The shoulder link of a six-axis arm joins the upright first joint (J1) to the level second joint (J2). Zero is where their axes cross.

- J1's output face is 69 mm below zero: pilot 44 mm, eight M8 threads on a 72 mm circle, a 6 mm dowel on 68. A lip seal runs against a 147 mm bore at the link's lower end, whose seam is 148 below zero.
- J2's module bolts on 125 mm to the side: spigot 112 mm, flange 142, eight M6 clearance holes on 132. It reaches 87 mm into the link.

Both neighbours are 160 mm across outside and should run on flush. The J1 screws go in from inside the link, and a cable harness passes from joint to joint. Peak torque is 459 N m at either joint. Dust, spatter and splashes must stay out. 100 a year.

Strength isn't the problem: 459 N m in a tube of 160 mm with 5 mm walls gives a shear of about 2.5 MPa. The difficulty is a hollow corner with a precise seat at each end and a way in for tools.

I sand cast it in A356 round one core. A die wouldn't pay at 100 a year, and milling can't reach inside. The 5 mm wall suits the process. Only the joint seats and the cover's seat are machined.

The outer corner is cut off at a slant of 43 degrees, facing away from both joints. Through that opening a long key reaches the eight M8 screws, and the harness can be laid. Six M4 screws in an 8 mm rim hold a gasketed cover.

The floor over J1 is 11.5 mm thick at its seat, spot-faced to 10 under the screw heads. The ring at J2 is 15 mm, so its M6 threads are 2.5 diameters long. Each M6 carries 459 / (8 x 0.066) = 870 N of shear, which the clamped joint holds by friction.

The model, in build123d:

```python
"""Shoulder. The origin is where the two axes cross; +x points up along J1's axis, and +y out to J2."""

import math
from dataclasses import dataclass
from functools import cache
from typing import NamedTuple
from build123d import *

PITCH = {2.5: 0.45, 3: 0.5, 4: 0.7, 5: 0.8, 6: 1, 8: 1.25, 10: 1.5, 12: 1, 20: 1.5, 22: 1, 25: 1.5, 28: 1, 32: 1.5, 50: 2}  # coarse, and fine from M12
TAP_DRILL = {2.5: 2.05, 3: 2.5, 4: 3.3, 5: 4.2, 6: 5, 8: 6.8, 10: 8.5, 12: 11, 22: 21}
CLEAR = {2.5: 2.9, 3: 3.4, 4: 4.5, 5: 5.5, 6: 6.6, 8: 9, 10: 11}
COUNTERBORE = {3: 6.2, 4: 8, 5: 9.5, 6: 11, 8: 14}
DRILL_POINT = 118
DOWEL_PLAY = 0.03  # in the piece that is lifted off it
LEAD_IN = 0.5
X, Y, Z = Vector(1, 0, 0), Vector(0, 1, 0), Vector(0, 0, 1)


class Joint(NamedTuple):
    """One size of joint module. z is its axis, toward the output; z = 0 is the face of the link that carries it."""

    tag: str
    gear: int  # catalogue size of the strain-wave set, hat type
    ratio: int
    rim_r: float  # outside of flange, brim and crossed-roller bearing
    race: tuple  # crossed-roller bearing: radius of its bore, radius of its raceway, width
    flange_t: float
    plate_t: float  # seal plate and brim together
    plate_pilot_r: float
    cup_r: float  # tube of the flexspline
    brim: tuple  # its brim: the radius at which the diaphragm ends, thickness
    spline: tuple  # circular spline: outer radius, width
    output_t: float
    pilot_r: float
    floor_t: float  # of the link that the output carries
    mount: tuple  # each ring of screws: thread, radius, count; class 12.9, set with threadlocker
    output_screws: tuple
    link_screws: tuple
    rear_screws: tuple
    dowel: float
    spigot_r: float
    stator: tuple  # outer radius, radius of the rotor, length
    shaft: float
    tube: tuple  # diameter, wall
    brake: tuple  # radius, length
    lead_r: float  # where the gauges' leads run down the housing's wall
    waves: int  # of the rear bearing's preload spring

    seat_z = property(lambda j: j.flange_t + j.plate_t)
    brim_z = property(lambda j: j.seat_z - j.brim[1])
    diaphragm_z = property(lambda j: j.seat_z - 0.5 - FLEX_T)
    floor_z = property(lambda j: j.flange_t + PLATE_SPIGOT + 0.5)
    gauge_r = property(lambda j: (j.cup_r + j.brim[0]) / 2)
    race_z = property(lambda j: j.seat_z + j.race[2])
    spline_z = property(lambda j: j.race_z + 1)
    output_z = property(lambda j: j.spline_z + j.spline[1])
    top_z = property(lambda j: j.output_z + j.output_t)
    output_r = property(lambda j: j.spline[0] + 2.5)
    seal_r = property(lambda j: j.rim_r + 2.5)
    body_r = property(lambda j: j.spigot_r - 0.5)
    rear_z = property(lambda j: STATOR_Z - j.stator[2] - 3)
    rear_bearing_z = property(lambda j: j.rear_z + REAR_SPIGOT - REAR_SEAT + WAVE_SPRING[0])
    brake_z = property(lambda j: j.rear_z - REAR_T)
    back_z = property(lambda j: j.brake_z - j.brake[1])
    board_z = property(lambda j: j.back_z - SPACER_L)
    ring_z = property(lambda j: j.board_z + READ_GAP)
    wave_z = property(lambda j: j.spline_z - 4)
    seat_d = property(lambda j: j.shaft - 1)
    land_d = property(lambda j: j.shaft - 3)
    plug_r = property(lambda j: max(j.brake[0], MOTOR_RING_R + MOTOR_PLUG[0] + 1) - MOTOR_PLUG[0] / 2 - 0.5)
    motor_lead_r = property(lambda j: j.stator[0] - 4)


LARGE = Joint(
    tag="L", gear=32, ratio=120, rim_r=71, race=(44, 56.5, 25), flange_t=9, plate_t=12, plate_pilot_r=61.3, cup_r=41, brim=(57, 3.6), spline=(55, 20), output_t=12, pilot_r=22, floor_t=10,
    mount=(6, 66, 8), output_screws=(5, 50, 12), link_screws=(8, 36, 8), rear_screws=(4, 51, 3), dowel=6,
    spigot_r=56, stator=(47, 28, 40), shaft=30, tube=(21, 1), brake=(40, 18), lead_r=51, waves=5)
STATOR_Z = -4
REAR_T = 7
REAR_SPIGOT = 2
REAR_SEAT = 8
WAVE_SPRING = (1.5, 0.4)  # behind the floating rear bearing: fitted height, thickness
PLATE_SPIGOT = 1.5
FLEX_T = 0.4
MOTOR_PLUG = (10, 14, 7)
SEAL_W = 6
MOTOR_RING_R = 20.5
READ_GAP = 1.4
SPACER_L = 10
SEAM = 1  # between a link's mouth and the next link's skirt
SHOULDER_H = 245
J1_SEAM = 97
J2_SEAM = 125
SHOULDER_R = 80
RIM_T = 8
RIM_W = 6
COVER_SEAT = 3.5
SPOT_FACE = 1.5


@dataclass(eq=False)
class Bend:
    """A link's rounded corner: it comes in along +x and leaves along +y; a slanted cover closes its outside."""

    name: str
    at: Location
    r_in: float
    r_out: float
    fillet: float
    tilt: float
    cover_at: float
    screw: float
    screws: tuple  # places along half of the rim, from its lower end


class Port(NamedTuple):
    """Where a link meets a joint module: a mouth carries the module, a seat is bolted to its output."""

    joint: Joint
    at: Plane
    mouth: bool
    spot_d: float  # the least spot face under a seat's screws: a deep seat takes a stouter tool
    earthed: bool  # a link that carries no module has an earth screw in this seat


@dataclass(eq=False)
class Link:
    wall: float
    bends: tuple
    legs: tuple  # each: its axis, and rows of (place along it, radius)
    ports: tuple


def port(joint, origin, way, mouth=False, spot_d=12, earthed=False):
    return Port(joint, Plane(origin, x_dir=Z, z_dir=way), mouth, spot_d, earthed)


ALONG_X, ALONG_Y = Plane((0, 0, 0), -Y, X), Plane((0, 0, 0), X, Y)
SHOULDER = Link(
    5,
    (Bend("Shoulder cover", Pos(), SHOULDER_R, SHOULDER_R, 14, 43, 21, 4, (0.14, 0.47, 0.8)),),
    ((ALONG_X, ((J1_SEAM - SHOULDER_H + SEAM, SHOULDER_R), (-SHOULDER_R - 14, SHOULDER_R))), (ALONG_Y, ((SHOULDER_R + 14, SHOULDER_R), (J2_SEAM, SHOULDER_R)))),
    (port(LARGE, (J1_SEAM - SHOULDER_H, 0), X), port(LARGE, (0, J2_SEAM), Y, True)))


class Bore(NamedTuple):
    """A drilled hole from the point at, along a direction. tap: the thread's length; end: "through", "point" or "flat"."""

    at: Vector
    along: Vector
    d: float
    depth: float
    tap: float = 0
    end: str = "through"
    ream: bool = False
    sink: float = 0


def polar(r, angle, z=0.0):
    return Vector(r * math.cos(math.radians(angle)), r * math.sin(math.radians(angle)), z)


def circle_of(screws, z=0.0, start=0.0):
    """The places of a ring of screws (thread, radius, count)."""
    _, r, count = screws
    return [polar(r, start + 360 * k / count, z) for k in range(count)]


def clear(places, along, d, depth):
    return [Bore(Vector(p), along, CLEAR[d], depth) for p in places]


def tapped(places, along, d, depth, blind=False):
    return [Bore(Vector(p), along, d, depth + (3 * PITCH[d] if blind else 0), depth, "point" if blind else "through") for p in places]


def moved(holes, plane):
    """Holes that are given in a plane's own coordinates, in those of the piece."""
    return [h._replace(at=plane.from_local_coords(h.at), along=plane.from_local_coords(h.along) - plane.origin) for h in holes]


def revolved(rows):
    """A solid of revolution about z, from rows of (radius, z)."""
    return Solid.revolve(Face(Wire.make_polygon([(r, 0, z) for r, z in rows])), 360, Axis.Z)


def drill(holes):
    """Cuts these holes into the piece that is being built."""
    cuts = []
    for h in holes:
        r = (TAP_DRILL[h.d] if h.tap and h.tap < h.depth else h.d) / 2
        rows = [(0, 0), (h.sink / 2, 0), (h.d / 2, (h.sink - h.d) / 2)] if h.sink else [(0, 0), (h.d / 2, 0)]
        rows += [(h.d / 2, h.tap), (r, h.tap)] * (r < h.d / 2) + [(r, h.depth)]
        rows += [(0, h.depth + (h.end == "point") * r / math.tan(math.radians(DRILL_POINT / 2)))]
        cuts.append(revolved(rows).moved(Plane(h.at, z_dir=h.along).location))
    add(cuts, mode=Mode.SUBTRACT)


def ring(r0, r1, z0, z1):
    return [(r0, z0), (r1, z0), (r1, z1), (r0, z1)]


def link_places(j, z):
    return circle_of(j.link_screws, z, 180 / j.link_screws[2])


def dowel_place(j, z):
    return polar(j.link_screws[1] - 2, 0, z)


def bend_faces(bend, wall):
    """The corner's two halves, which flow from one leg's circle through the mitre to the other's; with wall, the room inside."""
    r_in, r_out, fillet = bend.r_in - wall, bend.r_out - wall, bend.fillet + wall
    inner, outer = Vector(-r_out, r_in), Vector(r_out, -r_in)
    sections = [(inner - X * fillet, Vector(-r_out - fillet, -r_in), r_in), (inner, outer, r_in), (inner, outer, r_out), (inner + Y * fillet, Vector(r_out, r_in + fillet), r_out)]
    half_circle = [1, 1 / 3, 1 / 3, 1]
    return [Face.make_bezier_surface([[a, a + Z * 2 * r * side, b + Z * 2 * r * side, b] for a, b, r in sections], [half_circle] * 4).moved(bend.at) for side in (1, -1)]


def leg_faces(axis, rows, wall):
    points = [Vector(r - wall, 0, along) for along, r in rows]
    side = Edge.make_line(*points) if points[0].X == points[-1].X and len(rows) == 2 else Edge.make_spline(points, [Z, Z])
    return [Face.revolve(side.rotate(Axis.Z, start), 180, Axis.Z).moved(axis.location) for start in (0, 180)]


@cache
def skin(link, wall=0.0):
    """A link's outer shape with its covers on; with wall, the room inside."""
    faces = [f for bend in link.bends for f in bend_faces(bend, wall)] + [f for axis, rows in link.legs for f in leg_faces(axis, rows, wall)]
    for (axis, rows), end in ((link.legs[0], 0), (link.legs[-1], -1)):
        along, r = rows[end]
        faces.append(Face(Wire([Edge.make_circle(r - wall, axis.offset(along), start, start + 180) for start in (0, 180)])))
    return Solid(Shell(faces))


def cover_plane(bend):
    out = polar(1, -bend.tilt)
    return Plane(bend.at * Plane(out * bend.cover_at, x_dir=Z.cross(out) * (1 if bend.tilt <= 45 else -1), z_dir=out).location)


@cache
def rim_line(link, bend, height):
    """The outline of the link at this height above a cover's seat, in the seat's plane."""
    plane = cover_plane(bend).offset(height)
    return plane.to_local_coords((skin(link) & Face.make_rect(400, 400, plane)).face().outer_wire())


@cache
def rim_points(link, bend, height, inset, shares):
    """Points inside that outline, at these shares of the way from its lower to its upper end, on both sides."""
    line = rim_line(link, bend, height)
    fine = [p for k in range(240) if (p := line.position_at(k / 240)).Y > 0]
    ends = line.bounding_box()
    middle = (ends.min.X + ends.max.X) / 2
    half = Edge.make_spline([Vector(ends.min.X, 0), *sorted(fine, key=lambda p: -math.atan2(p.Y, p.X - middle))[2:-2:3], Vector(ends.max.X, 0)], [Y, -Y])
    side = [half.position_at(s) + half.tangent_at(s).cross(Z) * inset for s in shares]
    side = [Vector(round(p.X, 1), round(p.Y, 1)) for p in side]
    return side + [Vector(p.X, -p.Y) for p in side[::-1] if p.Y]


def cover_screws(link, bend):
    return rim_points(link, bend, COVER_SEAT + 1, bend.screw + 2, bend.screws)


def rim_face(link, bend, height, inset):
    return Face(Wire([Edge.make_spline(rim_points(link, bend, height, inset, tuple(k / 12 for k in range(13))), periodic=True)]))


@cache
def opening(link, bend):
    """The opening under a cover, with a lug at each screw."""
    with BuildSketch() as hole:
        add(rim_face(link, bend, COVER_SEAT + 1, RIM_W))
        with Locations(cover_screws(link, bend)):
            Circle(bend.screw + 1.5, mode=Mode.SUBTRACT)
    return hole.sketch.face()


def above(bend, low, high=150):
    """The slab between two heights above a cover's seat."""
    return Solid.make_box(400, 240, high - low, Plane((-200, -120, low))).moved(cover_plane(bend).location)


def shaft_of(bend, face, low, high):
    return Solid.extrude(face.moved(Pos(0, 0, low)), Z * (high - low)).moved(cover_plane(bend).location)


def mouth_t(j):
    return 2 * j.mount[0] + 3


def port_metal(p, stock):
    """What stands inside the wall at a port: a mouth's flange, or a seat's seal land and floor."""
    j = p.joint
    reach = j.rim_r + 14
    if p.mouth:
        rings = [ring(j.spigot_r - stock, reach, -mouth_t(j), 1)]
    else:
        floor = j.top_z + j.floor_t + SPOT_FACE
        rings = [ring(j.seal_r - stock, reach, 0, SEAL_W + 3),
                 [(j.pilot_r - stock, j.top_z - stock), (j.output_r, j.top_z - stock), (j.output_r, j.top_z + 2), (reach, j.top_z + 2), (reach, floor), (j.pilot_r - stock, floor)]]
    return [revolved(rows).moved(p.at.location) for rows in rings]


@cache
def room(link, stock=0.0):
    """The hollow of a link; with stock, as it is cast."""
    with BuildPart() as hollow:
        add(skin(link, link.wall))
        for p in link.ports:
            add(port_metal(p, stock), mode=Mode.SUBTRACT)
        for bend in link.bends:
            add(above(bend, -RIM_T), mode=Mode.SUBTRACT)
            add(shaft_of(bend, opening(link, bend), -RIM_T - 0.01, 10))
    return hollow.part


def link_earth_frame(j):
    """On the inner face of a seat's floor, across from the dowel; a lug's tongue points outward."""
    return Pos(-j.link_screws[1], 0, j.top_z + j.floor_t + SPOT_FACE) * Rot(0, 0, 90)


def port_holes(p):
    j = p.joint
    if p.mouth:
        return moved(tapped(circle_of(j.mount), -Z, j.mount[0], mouth_t(j)), p.at)
    d, floor = j.link_screws[0], j.top_z + j.floor_t
    return moved(clear(link_places(j, j.top_z), Z, d, j.floor_t + SPOT_FACE) + [Bore(dowel_place(j, j.top_z), Z, j.dowel + DOWEL_PLAY, j.floor_t + SPOT_FACE, ream=True)]
                 + [Bore(at, -Z, max(p.spot_d, COUNTERBORE[d] + 1), SPOT_FACE, end="flat") for at in link_places(j, floor + SPOT_FACE)]
                 + tapped([link_earth_frame(j).position], -Z, 5, j.floor_t + SPOT_FACE) * p.earthed, p.at)


def rim_holes(link, bend):
    return moved(tapped(cover_screws(link, bend), -Z, bend.screw, RIM_T + 2 * PITCH[bend.screw], blind=True), cover_plane(bend))


def port_chamfers(p):
    """The lead-ins of a port's bores, as (radius, z)."""
    return [(p.joint.spigot_r, 0)] if p.mouth else [(p.joint.seal_r, SEAM)]


link = SHOULDER
holes = ()

with BuildPart() as casting:
    add(skin(link))
    add([above(bend, 0) for bend in link.bends], mode=Mode.SUBTRACT)
    add(room(link), mode=Mode.SUBTRACT)
    for p in link.ports:
        for r, z in port_chamfers(p):
            add(revolved([(0, z), (r + LEAD_IN, z), (r - 1, z + (LEAD_IN + 1) * (-1 if p.mouth else 1))]).moved(p.at.location), mode=Mode.SUBTRACT)
    drill([h for p in link.ports for h in port_holes(p)] + [h for bend in link.bends for h in rim_holes(link, bend)] + list(holes))

result = casting.part
```
